A rolled sheet hood covers a treadmill's motor and electrics. This part closes one end of it and fixes it to the deck. y is from the deck's datum, z from the floor, in mm.

- The hood's inside starts at (1629, 182), follows a radius of 648.5 about (2094, -270) to (2262, 356), and drops at y 2296.5 to z 182.
- The deck's side tube lies below, its top at z 180, with M5 threads in its outer face at (1720, 164) and (2230, 164).
- A drip tray's end joins the inner face, along (1750, 234), (1778, 234), (1885, 325), (2040, 367) and on up to the hood.
- A trim band is glued outside, at radii 606 to 644.
- Cooling air must enter below the tray, but not a 12 mm test finger.
- Loads are light: hood, tray and knocks.
- 120 a year.

The cheek is a flat 2 mm sheet of S235, welded inside the hood's edge and along the tray's end, so the three stiffen one another. Its upper outline is simply the hood's inside. Below, it runs on to z 150 and so laps the side tube by 30 mm, where two 5.5 mm holes take the M5 screws. Taking those out, here and at the other end, frees the whole hood but for its earth wire.

Seven slots let in the air, each 84 x 10 mm. At 10 mm wide they keep out the test finger, and together they open about 57 cm². They stand on a radius of 540 mm about the hood's own centre, 6 degrees apart, and lean by 25 degrees. That keeps them under the tray and 27 mm clear of the trim band.

The laser cuts outline, holes and slots in one pass, so the slots need no tool.

The part in build123d (millimetres):

```python
"""Hood cheek, drawn flat: x is the brief's y, y is the brief's z (up), and the thickness is along z."""

from math import acos, sin, tan
from build123d import *

CLEAR = {3: 3.4, 4: 4.5, 5: 5.5, 6: 6.6, 8: 9, 10: 11, 12: 13.5}  # ISO 273 medium
HOOD_R = 650
HOOD_T = 1.5
HOOD_SCREWS = [(1720, 164), (2230, 164)]
HOOD = [(1628, 183), (1900, 455, HOOD_R), (2298, 348, 20), (2298, 182)]


def legs(corners, closed=False):
    """The straights (a, b) and arcs (a, middle, b) of a line through corners (x, y) or (x, y, radius)."""
    spots, marks = [Vector(c[0], c[1]) for c in corners], []
    for k, (here, corner) in enumerate(zip(spots, corners)):
        if len(corner) > 2 and corner[2] and (closed or 0 < k < len(spots) - 1):
            a, b = (spots[k - 1] - here).normalized(), (spots[(k + 1) % len(spots)] - here).normalized()
            half, r = acos(a.dot(b)) / 2, corner[2]
            marks.append((here + a * (r / tan(half)), here + (a + b).normalized() * (r / sin(half) - r), here + b * (r / tan(half))))
        else:
            marks.append((here,))
    out = []
    for mark, after in zip(marks, marks[1:] + marks[:closed]):
        out += [(mark[-1], after[0])] * ((mark[-1] - after[0]).length > 1e-6) + [after] * (len(after) == 3)
    return out


def wire(corners, closed=False):
    return Wire([Edge.make_line(*leg) if len(leg) == 2 else Edge.make_three_point_arc(*leg) for leg in legs(corners, closed)])


def beside(corners, gap):
    """The same open line, moved to its left by gap."""
    spots, out = [Vector(c[0], c[1]) for c in corners], []
    ways = [(b - a).normalized() for a, b in zip(spots, spots[1:])]
    for here, corner, a, b in zip(spots, corners, ways[:1] + ways, ways + ways[-1:]):
        at = here + Vector(-a.Y - b.Y, a.X + b.X) * (gap / (1 + a.dot(b)))
        out.append((at.X, at.Y, corner[2] - gap * (1 if a.cross(b).Z > 0 else -1)) if len(corner) > 2 else (at.X, at.Y))
    return out


def outline(corners, mode=Mode.ADD):
    face = Face(wire(corners, True))
    add(face if face.normal_at().Z > 0 else -face, mode=mode)


def holes(d, spots):
    with Locations(*spots):
        Circle(d / 2, mode=Mode.SUBTRACT)


def hood_centre():
    start, way = legs(HOOD)[1][0], (Vector(HOOD[1][:2]) - Vector(HOOD[0])).normalized()
    return start.X + way.Y * HOOD_R, start.Y - way.X * HOOD_R


under, centre = beside(HOOD, -HOOD_T), hood_centre()
with BuildPart() as part:
    with BuildSketch():
        outline([*under, (under[-1][0], 150, 5), (under[0][0] + 30, 150, 5)])
        holes(CLEAR[5], HOOD_SCREWS)
        with Locations(centre), PolarLocations(HOOD_R - 110, 7, 82, 42):
            SlotOverall(84, 10, rotation=25, mode=Mode.SUBTRACT)
    extrude(amount=2)

result = part.part
```
